We need the guide at the top of a subsea lifting latch. A steel ring of 156 bore, weighing 60 N in water, comes down the umbilical and must be led onto the latch's 150 mm round body without steel hitting steel. The umbilical, 20 to 40 mm thick, passes through the middle and may pull sideways.

Heights are from the body's top face. A steel cap stands there: flange 138 across and 6 high, dome 92 across up to 47. On the dome lies a liner's collar, 60 across and 3 thick, which this part must keep in place. Four M10 threads in the body, on a 120 circle, are free for fixing, through holes in the flange. Midway between them, on 108, stand screw heads 10 across, up to height 12. Four drain holes, also on 108 and 22.5° anticlockwise from the M10s, seen from above, must stay open. Keep below 85. Twenty a year.

A ring that lands on this part in a swell should meet something softer than itself, and seawater mustn't attack it. I choose black acetal, turned from bar, then drilled and slotted.

The outside is a cone 31.5° from the axis over a 19 mm skirt, 71 high in all. A ring slides down that slope unless friction exceeds 1.6. The bore is 45, opening in a 14 mm radius so that a slanting umbilical has no edge to chafe on.

Inside, a step stands on the cap's flange, and the skirt ends 0.2 above the body, so the screws clamp on one face only. A recess holds the liner's collar with 0.3 of play.

The M10 screws sit on washers in deep counterbores, with 7 mm of acetal between washer and flange. Slots 12 wide and 13 high clear the small screw heads and join the recess to the drains.

The model, in CadQuery:

```python
"""Nose."""

from math import radians, tan
import cadquery as cq

BODY_D = 150
HOUSING_H = 101
NECK_H = 36
FLANGE_H = 16
FLANGE_Z = HOUSING_H + NECK_H
BODY_TOP = FLANGE_Z + FLANGE_H
PASSAGE_D = 45
STROKE = 22
END_PLAY = 0.3
ROD_TOP = 173
LINER_COLLAR_D = 60
LINER_COLLAR_H = 3
SEAT_FLANGE_D = 138
SEAT_FLANGE_T = 6
SEAT_ROOF = 5
SEAT_H = ROD_TOP + STROKE + SEAT_ROOF - BODY_TOP
SEAT_SCREW_CIRCLE = 108
SEAT_SCREW_ANGLE = 45
DRAIN_ANGLE = 22.5
NOSE_H, SKIRT_H, CONE_ANGLE, SKIRT_R, NOSE_TOP_R, MOUTH_R = 71, 19, 31.5, 10, 10, 14
NOSE_SCREW_CIRCLE, NOSE_SCREWS, NOSE_BORE_D = 120, 4, 20.5
NOSE_BORE_CHAMFER = 0.9  # takes the feather edge off the counterbores
NOSE_HOLE_D = 11
NOSE_SCREW_SEAT = 13
NOSE_GAP, NOSE_RECESS_D, NOSE_SLOT_W, NOSE_SLOT_H = 0.2, 95.4, 12, 13  # it stands on the flange of the steel cap (SEAT_...), with slots over the cap's screws and drains
NOSE_OUTSIDE = [(BODY_D / 2, NOSE_GAP, -1.5), (BODY_D / 2, SKIRT_H, SKIRT_R), (BODY_D / 2 - (NOSE_H - SKIRT_H) * tan(radians(CONE_ANGLE)), NOSE_H, NOSE_TOP_R)]
NOSE_INSIDE = [(PASSAGE_D / 2, NOSE_H, MOUTH_R), (PASSAGE_D / 2, SEAT_H + LINER_COLLAR_H + END_PLAY, -0.5),
               (LINER_COLLAR_D / 2 + 0.25, SEAT_H + LINER_COLLAR_H + END_PLAY), (LINER_COLLAR_D / 2 + 0.25, SEAT_H + END_PLAY, -0.5),
               (NOSE_RECESS_D / 2, SEAT_H + END_PLAY), (NOSE_RECESS_D / 2, SEAT_FLANGE_T, -1),
               (SEAT_FLANGE_D / 2 + 0.25, SEAT_FLANGE_T), (SEAT_FLANGE_D / 2 + 0.25, NOSE_GAP, -0.5)]


def outline(corners):
    """A sketch through the corners; a corner's third figure rounds it, or chamfers it if negative."""
    points = [corner[:2] for corner in corners]
    sketch = cq.Sketch().polygon(points + points[:1])
    for u, v, *edge in corners:
        if edge:
            sketch.reset().vertices(cq.selectors.NearestToPointSelector((u, v, 0)))
            sketch.fillet(edge[0]) if edge[0] > 0 else sketch.chamfer(-edge[0])
    return sketch.reset()


nose = (
    cq.Workplane("XZ")
    .placeSketch(outline(NOSE_OUTSIDE + NOSE_INSIDE))
    .revolve(360, (0, 0, 0), (0, 1, 0))
    .rotate((0, 0, 0), (0, 0, 1), 180 / NOSE_SCREWS)
)
nose = (
    nose.copyWorkplane(cq.Workplane("XY", origin=(0, 0, NOSE_H)))
    .polarArray(NOSE_SCREW_CIRCLE / 2, 0, 360, NOSE_SCREWS)
    .cboreHole(NOSE_HOLE_D, NOSE_BORE_D, NOSE_H - NOSE_SCREW_SEAT)
)
# the counterbores' rims on the cone are the only edges neither straight nor round
nose = nose.edges("not(%LINE or %CIRCLE)").chamfer(NOSE_BORE_CHAMFER)
for angle in (SEAT_SCREW_ANGLE, DRAIN_ANGLE):
    slots = (
        cq.Workplane("XY")
        .polarArray(0.85 * SEAT_SCREW_CIRCLE / 2, angle, 360, NOSE_SCREWS)
        .slot2D(0.3 * SEAT_SCREW_CIRCLE / 2 + NOSE_SLOT_W, NOSE_SLOT_W)
        .extrude(NOSE_SLOT_H)
    )
    nose = nose.cut(slots)

result = nose
```
